The pull rod of a spring balancer ends in an eye that swings on a shaft in a robot's arm. All distances are from the shaft's axis.

- Bearing in the eye: sealed spherical roller, 50 × 90 × 23 mm, central between the ears.
- Clevis: two ears 48 mm apart, which reach 52 mm toward the rod. Between them the arm is hollowed to a radius of 63 mm.
- Rod: 50 mm across, in line with the eye, with an M20 thread in its end. A stud joins the two.
- The balancer's front comes within 110 mm when the arm is upright.
- Pull 15 to 32 kN, never reversed.
- Outdoor-grade protection: the arm gets hosed down.

Ductile iron, cast flat from a split pattern with a core in the eye, gives ring and shank in one piece. It is milled from two sides and painted.

The ring is about 116 mm across, 5 mm clear of the hollow in the arm, and 40 mm wide, 4 mm clear of each ear. The bearing's bore is open on one side and ends at a lip on the other, so the bearing is pressed in against a stop. Beside the bore the ring is 12.5 mm thick. Counting only the bored width, that is 32,000 / (2 × 12.5 × 31.5) = 41 MPa.

The neck is 38 mm across where it passes the ears, at 28 MPa. Beyond them it widens to 64 mm, so that the rod bears on a full face. That face is at 105 mm, 5 mm short of the balancer, and has an M20 thread 30 mm deep.

The part in OpenSCAD (millimetres):

```openscad
// Balancer eye.

$fn = 180;
eps = 0.01;

STOCK = 3;
LEAD_IN = 1;
DRAFT = 1.5;  // degrees, on what a pattern forms
EYE_SHANK = 105;
EYE_D = 116;
EYE_WIDTH = 40;
EYE_BEARING = [50, 90, 23];

// neck: radius and distance from the eye's centre
NECK_START = 50;
NECK_TOP = [19, 66];
NECK_FOOT = [32, 88];
NECK_R = 10;

FACING_D = 76;

// M20 thread
THREAD_D = 20;
THREAD_PITCH = 2.5;
THREAD_CORE = 17.5;
THREAD_LENGTH = 30;

function arc(centre, r, from, to, steps = 16) =
    [for (i = [0:steps]) let (a = from + (to - from) * i / steps)
        centre + r * [cos(a), sin(a)]];

// A round eye along Y, with draft to both sides of its middle
module eye_ring() {
    r = (EYE_D - 1) / 2;
    h = EYE_WIDTH / 2;
    rotate([-90, 0, 0])
        rotate_extrude()
            polygon([[0, -h], [r, -h], [r + h * tan(DRAFT), 0], [r, h], [0, h]]);
}

module neck() {
    slope = atan2(NECK_FOOT[0] - NECK_TOP[0], NECK_FOOT[1] - NECK_TOP[1]);
    leg = NECK_R * tan(slope / 2);
    end = EYE_SHANK + STOCK;
    rotate([180, 0, 0])
        rotate_extrude()
            polygon(concat(
                [[0, NECK_START], [NECK_TOP[0], NECK_START]],
                arc(NECK_TOP + [NECK_R, -leg], NECK_R, 180, 180 - slope),
                arc(NECK_FOOT + [-NECK_R, leg], NECK_R, -slope, 0),
                [[NECK_FOOT[0], end], [0, end]]
            ));
}

module eye_casting() {
    difference() {
        union() {
            eye_ring();
            neck();
        }
        rotate([-90, 0, 0])
            cylinder(d = EYE_BEARING[1] - 8, h = 2 * EYE_WIDTH, center = true);
    }
}

module bearing_seat() {
    r = (EYE_BEARING[1] - 0.06) / 2;
    depth = (EYE_WIDTH + EYE_BEARING[2]) / 2;
    translate([0, EYE_BEARING[2] / 2, 0])
        rotate([90, 0, 0])
            rotate_extrude()
                polygon([
                    [0, 0], [r, 0], [r, depth - LEAD_IN], [r + LEAD_IN, depth],
                    [r + LEAD_IN, depth + eps], [0, depth + eps]
                ]);
}

module end_facing() {
    translate([0, 0, -EYE_SHANK - STOCK - 1])
        cylinder(d = FACING_D, h = STOCK + 1);
}

module tapped_hole() {
    r = THREAD_CORE / 2;
    depth = THREAD_LENGTH + 2 * THREAD_PITCH;
    point = r / tan(59);
    translate([0, 0, -EYE_SHANK])
        rotate_extrude()
            polygon([
                [0, -eps], [THREAD_D / 2, -eps], [THREAD_D / 2, THREAD_LENGTH],
                [r, THREAD_LENGTH], [r, depth], [0, depth + point]
            ]);
}

difference() {
    eye_casting();
    bearing_seat();
    end_facing();
    tapped_hole();
}
```
